- Ties the left and right track frames together across a hull floor, and anchors the battery's two hold-down straps.
- Datum: the hull's middle, on the floor.
- Ends against backing plates whose faces are 257 mm to each side.
- Strap screws: M8, 130 mm to each side, from above, with the strap's foot about 50 mm up. Each pulls roughly 200 N. There is no access from below or inside.
- Lengthwise room: the battery begins 30 mm from the member's middle line; on the other side, bolt heads begin at 33 mm.
- Load: a kerb landing bends it with about 1.2 kN m, constant from end to end. This is an estimate.
- Dry inside, welded in place.
- 200 a year.

Constant bending over the whole length calls for a constant section, so this is a sawn tube, 514 mm long. A 50 × 50 mm section leaves 5 mm to the battery and 8 to the bolt heads, and brings its top to the strap's height.

Two 11 mm holes in the top wall take M8 blind rivet nuts, since nobody can hold a nut inside. They weaken the wall that is squeezed in a landing. With 3 mm walls the section left at a hole has about 6,800 mm³, so 1.2 kN m gives some 180 MPa against S235's 235.

That margin is thin for an estimated load. The floor welded underneath takes a share, but if the landing proves half as hard again, the tube alone would yield. It should carry a strain gauge in the first kerb test.

CAD program (CadQuery, mm):

```python
"""Strap member. A cross member with two holes in its top for the battery straps' rivet nuts. z runs across the hull from the member's one end, x up from the tube's axis."""

import cadquery as cq

SIDES = (-1, 1)
SHEET = 3
HULL_W = 540
HULL_X = HULL_W / 2
INSIDE_X = HULL_X - SHEET
CROSS_TUBE = (50, 50, 3)
PAD_T = 10
RIVET_HOLE = 11
STRAP_X = 130


def tube_corner(section):
    return 1.5 * section[2]


def tube(section, length):
    """Rectangular tube along z."""
    wide, high, wall = section
    bore = (
        cq.Workplane("XY")
        .rect(wide - 2 * wall, high - 2 * wall)
        .extrude(length)
        .edges("|Z")
        .fillet(tube_corner(section) - wall)
    )
    return (
        cq.Workplane("XY")
        .rect(wide, high)
        .extrude(length)
        .edges("|Z")
        .fillet(tube_corner(section))
        .cut(bore)
    )


CROSS_L = 2 * (INSIDE_X - PAD_T)

member = (
    tube(CROSS_TUBE, CROSS_L)
    .copyWorkplane(cq.Workplane("YZ", origin=(CROSS_TUBE[0] / 2, 0, CROSS_L / 2)))
    .pushPoints([(0, s * STRAP_X) for s in SIDES])
    .hole(RIVET_HOLE, CROSS_TUBE[2])
)

result = member
```
